Laboratories will connect gauges and feedthroughs to a vacuum oven through a KF25 port to ISO 2861, and this flange is the oven's half of that joint, at pressures down to 1 mbar with the chamber at up to 220 °C. It goes on the end of a 304 tube, 22.2 mm outside with a 0.9 mm wall, and puts the sealing face 134 mm behind the chamber's back wall; the mating flange is 40 mm across, and a centring ring 26 mm in diameter and 8 mm long holds the O-ring and keeps the two faces 3.9 mm apart. A hinged clamp, 15 mm wide with a 32 mm bore, draws the flanges together by 15° cones on their backs, and 600 ovens a year need one port each.

ISO 2861 settles the front: 40 mm outside, a 3 mm rim, a 15° back and a recess of 26.2 mm. The recess is 2.5 mm deep, and the centring ring enters it by (8 - 3.9)/2 = 2.05 mm, so the ring never bottoms before the seal is squeezed.

The flange is turned from 304 bar, which welds to the tube without a change of metal and is passivated with the chamber. The back and socket are turned first, then the face and recess in soft jaws.

The tube enters a socket 22.3 mm wide and 3 mm deep, which centres it for welding. The 20.4 mm bore beyond matches the tube's, so there is no step inside. The weld runs round the rear end, 7 mm from the sealing face. The clamp reaches 7.5 - 1.95 = 5.55 mm back from that face, so it clears the weld, and the 28 mm neck fits inside its 32 mm bore.

CAD program (FreeCAD, mm):

```python
"""Port flange. KF25 socket-weld flange; its sealing face lies on z = 0."""

import math
import FreeCAD as App
import Part
from FreeCAD import Vector

PORT_D = 22.225
PORT_WALL = 0.9
PORT_FLANGE_L = 7
KF_D = 40
KF_RIM = 3
KF_RECESS = 26.2
KF_RECESS_DEPTH = 2.5
KF_NECK = 28
KF_TAPER = math.tan(math.radians(15))


def turned(*profile):
    """A solid about z, from (diameter, z) points."""
    points = [Vector(d / 2, 0, z) for d, z in profile]
    face = Part.Face(Part.makePolygon(points + points[:1]))
    return face.revolve(Vector(0, 0, 0), Vector(0, 0, 1), 360)


PORT_SOCKET = 3  # the tube's depth in the flange
KF_BACK = KF_RIM + KF_TAPER * (KF_D - KF_NECK) / 2

bore, socket, floor = round(PORT_D - 2 * PORT_WALL, 1), round(PORT_D + 0.1, 1), PORT_SOCKET - PORT_FLANGE_L

result = turned((socket, -PORT_FLANGE_L), (KF_NECK, -PORT_FLANGE_L), (KF_NECK, -KF_BACK), (KF_D, -KF_RIM), (KF_D, 0), (KF_RECESS, 0),
              (KF_RECESS, -KF_RECESS_DEPTH), (bore, -KF_RECESS_DEPTH), (bore, floor), (socket, floor))
Part.show(result)
```
